- Seals a swinging blade in a round air chamber, so that no air crosses from one face of the blade to the other, past its edge or round the shaft.
- Datum: shaft axis and the chamber's mid-height.
- Chamber: 16 mm diameter, ends at ±4.5; floor corner radius 1, upper corner sharp.
- Steel blade: 1.4 thick, tip at radius 7, edges at ±3.5.
- Hub: 6.4 diameter, ends at ±3.5; beyond it the shaft is 4.8.
- Each end wall has a shaft hole whose mouth is 5.5 in diameter.
- Opposite the middle of the swing a fixed wall divides the chamber. Its own rubber lip presses on the hub over the chamber's full height, so beyond the hub's ends this seal must carry on the 6.4 diameter.
- Swing 90° at up to 180 cycles a minute; 0.2 to 0.6 MPa on either face in turn.
- Friction must stay low enough to start at 0.2 MPa, where the blade gives 48 N·mm.
- Greased once, with unoiled air.
- Quantity: 1,200 a year.

A loose seal would need a groove in a blade only 1.4 mm thick, so the nitrile is moulded straight onto the primed shaft and bonds to it.

The rubber wraps the blade's edge in a band 3 mm wide and laps 1 mm onto each face. Of this band only a lip 0.5 mm wide touches the chamber, squeezed by 0.1 mm. A full-width band would rub over six times the width and threaten the start at 0.2 MPa.

The lip runs on into a ring at each end of the hub, 6.4 mm outside, flush with the hub so that the fixed wall's lip meets no step, and 4.8 mm inside. It also stands 0.1 mm proud of the chamber's end and presses outside the 5.5 mm mouth of the shaft hole, so the way round the shaft is closed too. At the floor the profile follows the round corner.

The part in OpenSCAD (millimetres):

```openscad
// Vane seal. Nitrile, bonded to the shaft and drawn unsqueezed. One lip runs round the blade and on into a ring at each end of the hub.
// The rings lie flush with the hub and press on the end walls all round, so no way round the shaft joins the vane's two sides.

$fn = 96;
eps = 0.01;

LEAD_IN = 0.3;
CHAMBER_D = 16;
CHAMBER_H = 9;
CHAMBER_CORNER = 1;
GLAND_D = 4.8;
BLADE_T = 1.4;
BLADE_INSET = 1;
BLADE_ROOT = 1.6;
HUB_D = 6.4;
HUB_H = CHAMBER_H - 2 * BLADE_INSET;
BAND_W = 3;  // rubber on the blade
BAND_INSET = 0.2;
LIP_W = 0.5;
VANE_SQUEEZE = 0.1;  // of the lip and the two hub rings

// A cylinder between two heights.
module boss(d, z0, z1) {
    translate([0, 0, z0]) cylinder(d = d, h = z1 - z0);
}

// The chamber's section about its middle, from radius inner outward, less inset at the wall and both ends. Only the floor's corner is round.
module chamber_section(inset, inner) {
    wall = CHAMBER_D / 2 - inset;
    half = CHAMBER_H / 2 - inset;
    r = max(CHAMBER_CORNER - inset, LEAD_IN);
    polygon(concat(
        [[inner, half], [inner, -half]],
        [for (i = [0:24]) let (a = -90 + i * 90 / 24)
            [wall - r + r * cos(a), -half + r + r * sin(a)]],
        [[wall, half]]
    ));
}

// A chamber section made into a plate of that width, upright along the blade.
module plate(width, inset, inner = 0) {
    rotate([90, 0, 0])
        linear_extrude(width, center = true)
            chamber_section(inset, inner);
}

module blade_plan(root = BLADE_ROOT) {
    offset(r = -root) offset(delta = root) union() {
        intersection() {
            translate([0, -BLADE_T / 2]) square([CHAMBER_D, BLADE_T]);
            circle(CHAMBER_D / 2 - BLADE_INSET);
        }
        circle(d = HUB_D);
    }
}

end = CHAMBER_H / 2 + VANE_SQUEEZE;

difference() {
    union() {
        difference() {
            union() {
                plate(BAND_W, BAND_INSET);
                plate(LIP_W, -VANE_SQUEEZE);
            }
            plate(2 * BAND_W, 2 * BLADE_INSET, -eps);
        }
        boss(HUB_D, HUB_H / 2, end);
        boss(HUB_D, -end, -HUB_H / 2);
    }
    // shaft and blade
    boss(GLAND_D, -end - eps, end + eps);
    linear_extrude(HUB_H, center = true) blade_plan();
}
```
